- The latch of a trap: it ties two parallel bars that try to part, until a trigger lifts it.
- Datum: the centre of the front bar. The rear bar is 43 mm away at the same height, and both are 4.8 mm in diameter.
- Pull between the bars: 30 to 40 N.
- It stays on the front bar for good and swings up clear of the rear one.
- The trigger is a sleeve on the rear bar with a slot 3.26 mm wide. The slot's floor is 3.3 mm below the bar's centre and rises on either side of the bar.
- It must not shake loose, and must let go within 2 mm of lift.
- When the trap shuts, another bar lands on this part beside the front bar. It may hold the two at most 4 mm apart.
- Outdoors, oiled. 30,000 a year.

A flat plate on edge suits the trigger's slot: 2.66 mm of S355 leaves 0.6 mm of side play. It is pierced and blanked in a progressive die, then tumbled and oiled.

The 5.4 mm hole turns freely on the front bar. The wall round it is 2.7 mm, about one plate thickness. That is as thin as I want to pierce, and it keeps the shut bars about 2.8 mm apart.

The notch over the rear bar is 5.1 mm wide, so flat edge remains close on either side for the trigger to lift. Its flanks lean 3°, which puts the loaded one slightly under the bar, and the pull holds the dog down. After 1.4 mm of lift the bar reaches a lip of 1.3 mm radius and slips out. The lower edge sits 2.7 mm below the bar's centre, 0.6 mm clear of the slot's floor, so the trigger doesn't hold the dog off its seat.

The part in FreeCAD (millimetres):

```python
"""Dog. The origin is the hole's centre, which the pull sets 0.25 mm from the front bar's centre, towards the rear bar; y is up."""

from math import cos, radians, tan

import FreeCAD as App
import Part
from FreeCAD import Vector

ROD = 4.8
BAR_Y = 21.5
DOG_T = 2.66
DOG_HOLE, DOG_EYE_R = 5.4, 5.4
DOG_PLAY = (DOG_HOLE - ROD) / 2 - 0.05
DOG_SPAN, DOG_LENGTH, DOG_NOSE = 2 * BAR_Y - DOG_PLAY, 51, 6
DOG_SHOULDER, DOG_THROAT = (10, 11.5), (11.5, 2.5)
NOTCH_D, NOTCH_FLANK, NOTCH_LIP = 5.1, 2.7, 1.3  # narrow, so the trigger lifts on the flat edge at either side
NOTCH_RAKE = 3  # the pull keeps the dog down until it is lifted by 1.4


def dog_corners():
    """The outline as (x, y, corner radius): eye, throat, notch, nose, shoulder."""
    eye, notch, edge, top, rake = DOG_EYE_R, NOTCH_D / 2, -NOTCH_FLANK, ROD / 2, radians(NOTCH_RAKE)
    slot = [(DOG_SPAN + side * notch / cos(rake) + y * tan(rake), y, radius)
            for side, y, radius in ((-1, edge, NOTCH_LIP), (-1, top, top), (1, top, top), (1, edge, NOTCH_LIP))]
    round_eye = eye - 0.1
    return [(-eye, -eye, round_eye), (eye + 1, -eye, round_eye), (*DOG_THROAT, 6), (DOG_SPAN - 9, edge, 20), *slot,
            (DOG_LENGTH, edge, 1.5), (DOG_LENGTH, DOG_NOSE, 2), (*DOG_SHOULDER, 2), (3, eye, 3), (-eye, eye, round_eye)]


points = [Vector(x, y, 0) for x, y, radius in dog_corners()]
dog = Part.Face(Part.makePolygon(points + points[:1])).extrude(Vector(0, 0, DOG_T))
for x, y, radius in dog_corners():
    middle = Vector(x, y, DOG_T / 2)
    corner = min(dog.Edges, key=lambda edge: edge.CenterOfMass.distanceToPoint(middle))
    dog = dog.makeFillet(radius, [corner])
dog = dog.cut(Part.makeCylinder(DOG_HOLE / 2, DOG_T))

result = dog
Part.show(result)
```
